- Isolates a small quadcopter's flight board, which carries the motion sensor, from rotor shake at 84 to 105 Hz.
- One sits at each corner of the board: 400,000 a year.
- Board: 0.8 mm thick, 4.2 mm hole, with a clear circle of 7.5 mm round it.
- Post through the middle: 2.9 mm across at its top, with a 4.6 mm shoulder below the board.
- A screw with a 4.6 mm washer closes on the post's end, 2.5 mm above the shoulder.
- Neither post nor screw may touch the board.
- Fitted to the board by hand, before the board goes on its posts.
- 0 to 40 °C, with the same softness throughout.

The board has to float between shoulder and washer, so rubber must line the hole and both faces. Silicone stays soft over the whole temperature range.

A ring 7.2 mm across, with a groove 0.8 mm wide cut down to 5.6 mm, buttons into the hole from above. Its lips reach 0.8 mm over the board on each side, and the ring keeps inside the free circle. A person can fold it through by hand, and the rounded edges help. Three legs 0.4 mm square rise from the ring to a sleeve round the post, and the board hangs from them.

The sleeve is 4.2 mm high in a 3.9 mm space. The 0.3 mm of squeeze stops rattle while the screw bottoms on the post, so every grommet is pressed alike whatever the driver's torque.

The 3 mm bore slips over the post. Sleeve and ring have walls of 0.4 mm, with 0.5 mm free between them, so the board can move and still never meets the post. The groove and the room under the legs are undercuts, but silicone stretches out of a simple press mould.

The flight board's designer is asked for holes of 5.6 mm instead of 4.2 mm. The bay cover's designer is asked for posts, with their screw holes, that end 3.9 mm above the shoulder instead of 2.5 mm, and for a shoulder and screw washers 6 mm across instead of 4.6 mm. Being wider than the hole, these stop the board in a crash and when a plug is pushed on or pulled off, with a lip always between. On the two front posts the shoulder needs a flat, 2.4 mm from the post's middle, toward the bay cover's own screw: that screw's head is 3.2 mm across and sits 4.4 mm away, so a full shoulder would run 0.2 mm into it. The rest of the shoulder still stops the board.

A plain solid grommet in the 4.2 mm hole wouldn't isolate the board from the rotors. Shoulder and washer would overlap the board by a ring 0.2 mm wide, 2.8 mm² in area, with 1 mm of lip between; in silicone of 30 Shore A (about 1.1 MPa) the two lips make at least 6 N/mm. Each grommet carries 2 g of a board that weighs about 8 g with its plugs, so the board would resonate near 275 Hz, and shake at 84 to 105 Hz would arrive 10 to 17% larger. Isolation only begins with a resonance under 59 Hz.

The legs are 1.47 mm long between ring and sleeve, in silicone of 20 Shore A (about 0.73 MPa). Along their length the three make 3 × 0.73 × 0.16 / 1.47 = 0.24 N/mm. At a slope of 35° a third of that works in each direction, and with the legs' bending it comes to about 0.09 N/mm up and down as well as sideways. The board then sinks 0.2 mm under its own weight and keeps 0.5 mm of room above the shoulder. It bounces near 34 Hz and, with its grommets 40 mm apart, rocks near 49 Hz. So a fifth of the bouncing and half of the rocking at 84 Hz get through, and less above. The board's leads have to hang slack: they may add 0.17 N/mm in all before the rocking reaches 59 Hz.

CAD program (CadQuery, mm):

```python
"""Board grommet."""

import cadquery as cq

SMALL_BOSS = 3.0
BOARD = (48, 42, 0.8)
BOARD_HOLE = 5.6
GROMMET_D = 7.2
GROMMET_LIP = 0.5
GROMMET_WALL = 0.4  # of ring and sleeve
RING_H = BOARD[2] + 2 * GROMMET_LIP
SLEEVE_H = 4.2
SINK = 1  # from the sleeve's foot up to the ring: room for the board to sink
LEG = (1.87, 0.4, 0.4)  # 0.2 of its length is sunk in the ring, and 0.2 in the sleeve
LEG_SLOPE = 35.3  # makes the legs equally soft in every direction

groove = (
    cq.Workplane("XY")
    .workplane(offset=GROMMET_LIP)
    .circle(GROMMET_D)
    .circle(BOARD_HOLE / 2)
    .extrude(BOARD[2])
)
grommet = (
    cq.Workplane("XY")
    .circle(GROMMET_D / 2)
    .extrude(RING_H)
    .edges("%CIRCLE")
    .fillet(0.15)
    .cut(groove)
    .faces(">Z")
    .workplane()
    .hole(BOARD_HOLE - 2 * GROMMET_WALL)
)

leg = (
    cq.Workplane("XY")
    .box(*LEG)
    .rotate((0, 0, 0), (0, 1, 0), LEG_SLOPE)
    .translate((2.5, 0, RING_H + 0.42))
)
for angle in (0, 120, 240):
    grommet = grommet.union(leg.rotate((0, 0, 0), (0, 0, 1), angle))

# the sleeve, which shoulder and washer squeeze
sleeve = (
    cq.Workplane("XY")
    .workplane(offset=-SINK)
    .circle(SMALL_BOSS / 2 + GROMMET_WALL)
    .extrude(SLEEVE_H)
)
bore = cq.Workplane("XY").workplane(offset=-SINK).circle(SMALL_BOSS / 2).extrude(SLEEVE_H)

result = grommet.union(sleeve).cut(bore)
```
